A bearing block slides up and down in a tower's open window, with up to 457 N of lift behind it. Fingers must be kept out from the rear. Datum: the window's centre line, and the top of the belt guard below.

The tower is 140 wide and its window 80. Its rear face has M4 threads 58 to either side, 29 above the datum. A bridge plate closes the top at a height of 86. On some blocks a screw head stands 2.3 mm out of the tower's rear face and travels with the block.

ISO 13857 applies: a slot of up to 6 mm needs 10 mm of distance. The piece sits inside a clean-room guard. Make 24 a year.

The travelling screw head rules out a sheet flat against the tower. I hold it 5 mm off on spacers, which leaves 2.7 mm to the head.

That makes a 5 mm slot down each side. The sheet is as wide as the tower, 140 mm, so a finger at its edge is still 30 mm from the window, where 10 would do. Folded sides would close the slot but aren't needed.

The height is 85 mm, with 0.5 mm left to the belt guard and to the bridge plate. It is cut by laser from 1.5 mm 5052 aluminium and anodised, so there is no paint to chip above the cards. Two 4.5 mm holes, 116 apart, take the M4 screws.

The part in FreeCAD (millimetres):

```python
"""Rear shroud. The origin is the middle of the sheet, 43 above the brief's datum (the belt guard's top), with y up.
The face toward the tower is z = 0. Heights whose names end in _Z count from the floor."""

import FreeCAD as App
import Part
from FreeCAD import Vector

BAND_TOP_Z = 1071
TOWER_W = 140
TOWER_TOP_Z = 1157
SHROUD_T = 1.5
SHROUD_SCREW_X = 58
SHROUD_SCREW_Z = 1100
BOTH = (-1, 1)
CLEARANCE = {3: 3.4, 4: 4.5, 5: 5.5, 6: 6.6, 8: 9}


def pierced(w, h, r, holes, thickness):
    """A round-cornered blank with (diameter, places) holes."""
    s = Part.makeBox(w, h, thickness, Vector(-w / 2, -h / 2, 0))
    corners = [e for e in s.Edges if e.BoundBox.ZLength > thickness / 2]
    s = s.makeFillet(r, corners)
    for d, places in holes:
        for x, y in places:
            s = s.cut(Part.makeCylinder(d / 2, thickness, Vector(x, y, 0)))
    return s


SHROUD_H = TOWER_TOP_Z - BAND_TOP_Z - 1
SHROUD_Z = (TOWER_TOP_Z + BAND_TOP_Z) / 2
SHROUD_HOLES = [(s * SHROUD_SCREW_X, SHROUD_SCREW_Z - SHROUD_Z) for s in BOTH]

result = pierced(TOWER_W, SHROUD_H, 2, [(CLEARANCE[4], SHROUD_HOLES)], SHROUD_T)
Part.show(result)
```
